A depth micrometer's spindle turns and slides inside this upright, which also carries the graduated sleeve. Heights are from the base's top face, on the common axis.

- Base: hole 12 mm diameter and 10.5 mm deep, in a top face 17 × 17.5 mm. The base must not be strained. Pull 100 N, twist 0.7 N m, and a side push of 100 N on the spindle's thimble, 64 mm up.
- Spindle: 7.36 mm shank below an 8 mm thread; the thread comes down to 27 mm.
- Feed nut: 10.03 mm body, 8 mm long, under a 14 mm flange that rests at 52 mm.
- Sleeve: bore 13.0 mm, outside 14.8 mm, 31.6 mm long. It turns, and slides 0.2 mm either way from its place at 20.2 mm.
- Leaf spring inside the sleeve: 16 × 5 × 0.6 mm, bowed 0.3 mm, centred at 32 mm.
- Lock screw: M3.5 × 0.6, radial at 14.5 mm, bearing on the shank.
- Fingers need a grip below the sleeve.
- Yearly need: 3,000.

One chucking can put all the bores in line, so the stem is turned from 11SMnPb30, then satin chromed with its fits masked.

The 11.96 mm spigot slips into the base with 0.04 mm for retaining compound. About 330 mm² of bond carries 100 N at 0.3 MPa. The side push asks more: it bends the joint with 6.4 N m, which is 6.5 MPa if shear in the bond takes it all, and a strong retaining compound holds some 20 MPa. A 7.4 mm bore some 34 mm long guides the shank, then opens to 8.5 mm to clear the thread. The nut's 10 mm bore is 9 mm deep, so its flange seats first.

A 20 mm collar stops the sleeve's downward slide, gives the fingers a rolled diamond knurl 16.2 mm across, and gives the lock screw 4.4 mm of wall to thread.

The 12.94 mm barrel lets the sleeve slide. Under a 13 mm bore, the edges of a 5 mm strip sit 6.0 mm from the axis plane; less 0.6 mm of strip and 0.3 mm of bow, the pocket floor comes at 5.1 mm. That leaves 0.85 mm over the 8.5 mm bore.

The model, in FreeCAD:

```python
"""Stem."""

import FreeCAD as App
import Part
from FreeCAD import Vector
from math import ceil, cos, pi, radians, sin, tan

EDGE = 0.3
KNURL_LAND, KNURL_HELIX, KNURL_VEE = 0.4, 30, 140  # the vee is measured along the axis
SEAT_D = 12
COLLAR_D, COLLAR_H, COLLAR_KNURL_H, COLLAR_TEETH = 16.2, 20, 19.6, 60
SPIGOT_L, BARREL_D, STEM_H = 9.5, 13, 52
BOND = 0.04  # play for retaining compound: the spigot slips in and leaves the ground sole unstrained
SHANK_D, SHANK_GUIDE_H, CLEAR_D, NUT_BORE_L = 7.4, 25, 8.5, 9
POCKET_W, POCKET_L, POCKET_X, POCKET_Z = 6, 19, 5.1, 32  # for the sleeve spring
LOCK_Z = 14.5
LOCK_M = 3.5
SLEEVE_D = 14.8
SLEEVE_PLAY = 0.06  # on the barrel
NUT_D = 10


def polygon_face(points):
    return Part.Face(Part.makePolygon([*points, points[0]]))


def section(*points):
    """Half the section of a turned piece, from (diameter, height) points."""
    return polygon_face([Vector(d / 2, 0, z) for d, z in points])


def drill_point(d, angle=140):
    return d / 2 / tan(radians(angle / 2))


def knurl_sizes(d, teeth):
    """Distance between rows of diamonds, and depth of the grooves."""
    rise = pi * d / teeth / 2 / tan(radians(KNURL_HELIX))
    return rise, rise / tan(radians(KNURL_VEE / 2))


def knurl(d, z0, z1, teeth):
    """A raised band of diamond knurl, chamfered at both ends; its grooves cross at height 0."""
    rise, depth = knurl_sizes(d, teeth)
    rows, columns = range(ceil(z0 / rise) - 2, ceil(z1 / rise) + 2), range(2 * teeth)

    def corner(i, j):
        r = d / 2 if (i + j) % 2 else d / 2 - depth
        return Vector(r * cos(pi * i / teeth), r * sin(pi * i / teeth), j * rise)

    outlines = [[corner(i, j) for i in columns] for j in (rows[0], rows[-1])]
    for j in rows[:-1]:
        for i in columns:
            low, high = (i + 1, i) if (i + j) % 2 else (i, i + 1)
            groove = [corner(low, j), corner(high, j + 1)]
            outlines += [[*groove, corner(high, j)], [*groove, corner(low, j + 1)]]
    diamonds = Part.makeSolid(Part.makeShell([polygon_face(o) for o in outlines]))
    core, land = d - 2 * KNURL_LAND, KNURL_LAND
    band = section(
        (core, z0), (d + 2 * land, z0 + 2 * land), (d + 2 * land, z1 - 2 * land), (core, z1)
    ).revolve(Vector(0, 0, 0), Vector(0, 0, 1), 360)
    return band.common(diamonds)


def slot(length, width, x, z, depth):
    """An upright slot centred on (x, 0, z), running along +X."""
    y, h = width / 2, (length - width) / 2
    a, b = Vector(x, -y, z - h), Vector(x, y, z - h)
    c, d = Vector(x, y, z + h), Vector(x, -y, z + h)
    outline = Part.Wire([
        Part.Arc(a, Vector(x, 0, z - length / 2), b).toShape(),
        Part.LineSegment(b, c).toShape(),
        Part.Arc(c, Vector(x, 0, z + length / 2), d).toShape(),
        Part.LineSegment(d, a).toShape(),
    ])
    return Part.Face(outline).extrude(Vector(depth, 0, 0))


spigot, barrel, core = SEAT_D - BOND, BARREL_D - SLEEVE_PLAY, COLLAR_D - 2 * KNURL_LAND
seat_z = STEM_H - NUT_BORE_L
stem = section(
    (SHANK_D, -SPIGOT_L), (spigot - 2 * EDGE, -SPIGOT_L), (spigot, EDGE - SPIGOT_L), (spigot, 0), (core, 0),
    (core, COLLAR_KNURL_H), (SLEEVE_D, COLLAR_H), (barrel, COLLAR_H),
    (barrel, STEM_H - EDGE), (barrel - 2 * EDGE, STEM_H), (NUT_D + 2 * EDGE, STEM_H), (NUT_D, STEM_H - EDGE),
    (NUT_D, seat_z), (CLEAR_D, seat_z), (CLEAR_D, SHANK_GUIDE_H),
    (SHANK_D, SHANK_GUIDE_H - drill_point(CLEAR_D - SHANK_D)),
).revolve(Vector(0, 0, 0), Vector(0, 0, 1), 360)
pocket = slot(POCKET_L, POCKET_W, POCKET_X, POCKET_Z, BARREL_D)
lock_hole = Part.makeCylinder(LOCK_M / 2, COLLAR_D, Vector(0, 0, LOCK_Z), Vector(1, 0, 0))

result = stem.cut(pocket).fuse(knurl(COLLAR_D, 0, COLLAR_KNURL_H, COLLAR_TEETH)).cut(lock_hole)
Part.show(result)
```
